- Trim that fills the opening round a drone's power button.
- Datum: the button's axis, and the top of the button's hidden flange at rest, z = 0; mm.
- Opening in the cover: a slot 35.2 x 9.8, long side fore and aft, merged with a 16.2 circle on the axis. The cover is 1.2 thick, in ABS, and its outside lies at about z = 3.4 on the axis, slightly crowned across, and falls to about 2.9 at the slot's front end. The trim's face should continue it.
- Button: 11.2 across; its flange below is 13.6 across. It moves down 0.25 and must never be held down by the trim.
- The trim can only be fitted from inside the cover.
- A finger that misses the button may press on it with 20 N.
- Needed: 60,000 a year.

The face has to run on from the cover, so its top follows the same crown, and the outline leaves a 0.1 mm joint all round. ABS matches the cover in colour and can be glued to it. It is moulded. Upright walls without draft would scrape along the mould over their whole depth, up to 3 mm in the hole. So they lean by 0.7°, with the hole and the hollows wider toward the underside and the outer edges narrower toward the face; over the hole's 3 mm that is 0.04 mm a side, so the fits stay. The outline has its size at mid-height of the joint, which keeps the joint within 0.02 mm of its width.

Because it is fitted from inside, a flange 1.2 mm wider than the outline lies under the cover and is glued there. A stray finger pulls on this joint: 20 N over about 98 mm² is 0.2 MPa. On an end of the slot, 12 mm off the axis, it also tilts the trim. The glued ring has a second moment of about 13,000 mm⁴ and ends 18.7 mm from the axis, so its outermost glue sees 0.2 + 20 × 12 × 18.7 / 13,000 = 0.55 MPa, which is still little for glue on ABS.

The button passes through a hole that widens from 11.6 mm at the face to 11.7 mm at the underside, at least 0.2 mm clear all round. A collar round the hole keeps the full depth and guides the button. The ends of the slot are hollowed from below to a 1.2 mm skin, to limit sink marks on the face; the rims round the hollows are 2.3 mm wide, flange included. Beside the button the trim stays solid, 2.2 mm wide at the face, 3.4 mm with the flange, and 2.8 mm deep, so the face can sink there. The mould therefore needs two gates, on the flange's edge at each side of the button, to pack the thick part there. A single gate would feed the far side through the collar, which is only 1.7 mm wide before and behind the hole and sets first. The gates' vestiges are hidden under the cover. The two flows meet along the middle of the slot's ends, and a warm mould keeps that line faint.

The underside stops 0.45 mm above the button's flange. The flange keeps the button in, and the trim can't press on it.

CAD program (FreeCAD, mm):

```python
"""Button surround. The button's axis is at x = 0, y = 19 here, with the nose toward -y, and the brief's z = 0 is at z = 47.45."""

import FreeCAD as App
import Part
from FreeCAD import Vector

WALL = 1.2
DRAFT = 0.0122  # 0.7 degrees
CROWN_Z = 52
ROOF = [(-66, 39.9, 18.8, 39.8, 38), (-48, 44.2, 18.4, 43.9, 41.2), (-30, 47.3, 18, 46.7, 43.3), (-12, 49.4, 17.6, 48.6, 45), (6, 50.5, 17.6, 49.5, 45.8),
        (24, 50.9, 18.6, 49.6, 46), (42, 50.9, 19.6, 49.5, 45.9), (60, 50.4, 20.1, 49.1, 45.3), (78, 49.3, 20.1, 48.1, 44.3)]
ROOF_HALF, CREASE = 36, (1, 0.7)
BUTTON_Y = 19
BUTTON_D = 11.2
SURROUND, SURROUND_D, SURROUND_Z = (35, 9.6), 16, 47.9
JOINT_Z = 50.2  # mid-height of the joint with the cover, where the drafted outline has its size


def pin(at, z0, z1, d, draft):
    """A round post or hole that has diameter d at z1 and grows toward z0."""
    high = abs(z1 - z0)
    return Part.makeCone(d / 2 + high * draft, d / 2, high, Vector(at[0], at[1], z0), Vector(0, 0, z1 - z0))


def under_roof(depth=0.0):
    """All that lies more than depth under the back: a crowned spine, and a facet beyond each crease."""
    sections = []
    for y, middle, x, crease, edge in ROOF:
        top = Part.Arc(Vector(x, y, crease - depth), Vector(0, y, middle - depth), Vector(-x, y, crease - depth)).toShape()
        side = [(x, crease - depth), (x + CREASE[0], crease - CREASE[1] - depth), (ROOF_HALF, edge - depth), (ROOF_HALF, 0)]
        rest = Part.makePolygon([Vector(-u, y, z) for u, z in side] + [Vector(u, y, z) for u, z in reversed(side)])
        sections.append(Part.Wire([top] + rest.Edges))
    return Part.makeLoft(sections, True, False, False, 8)


def slot(length, width, z):
    """The wire of an oblong along y, round the button's axis."""
    r = width / 2
    y0, y1 = BUTTON_Y - length / 2 + r, BUTTON_Y + length / 2 - r
    return Part.Wire([
        Part.LineSegment(Vector(r, y0, z), Vector(r, y1, z)).toShape(),
        Part.Arc(Vector(r, y1, z), Vector(0, y1 + r, z), Vector(-r, y1, z)).toShape(),
        Part.LineSegment(Vector(-r, y1, z), Vector(-r, y0, z)).toShape(),
        Part.Arc(Vector(-r, y0, z), Vector(0, y0 - r, z), Vector(r, y0, z)).toShape(),
    ])


def button_outline(grow, z0, z1):
    """The oblong with a round middle that surrounds the button. It narrows from z0 up to z1."""
    low, high = grow + (JOINT_Z - z0) * DRAFT, grow + (JOINT_Z - z1) * DRAFT
    oblong = Part.makeLoft([slot(SURROUND[0] + 2 * more, SURROUND[1] + 2 * more, z) for z, more in ((z0, low), (z1, high))], True, True)
    middle = pin((0, BUTTON_Y), z0, z1, SURROUND_D + 2 * high, DRAFT)
    middle.rotate(Vector(0, BUTTON_Y, 0), Vector(0, 0, 1), 90)  # the cone's seam goes inside the oblong
    return oblong.fuse(middle).removeSplitter()


surround = button_outline(0, SURROUND_Z, CROWN_Z).common(under_roof())
flange = button_outline(1.2, SURROUND_Z, CROWN_Z).common(under_roof(WALL + 0.03))  # flange under the cover
surround = surround.fuse(flange).removeSplitter()
surround = surround.cut(button_outline(-1.1, SURROUND_Z - 1, CROWN_Z).common(under_roof(WALL)))
collar = pin((0, BUTTON_Y), CROWN_Z, SURROUND_Z, SURROUND_D - 1, DRAFT).common(under_roof(WALL / 2))  # collar, narrower toward the underside
surround = surround.fuse(collar).removeSplitter()
surround = surround.cut(pin((0, BUTTON_Y), SURROUND_Z, CROWN_Z, BUTTON_D + 0.4, DRAFT))

result = surround
Part.show(result)
```
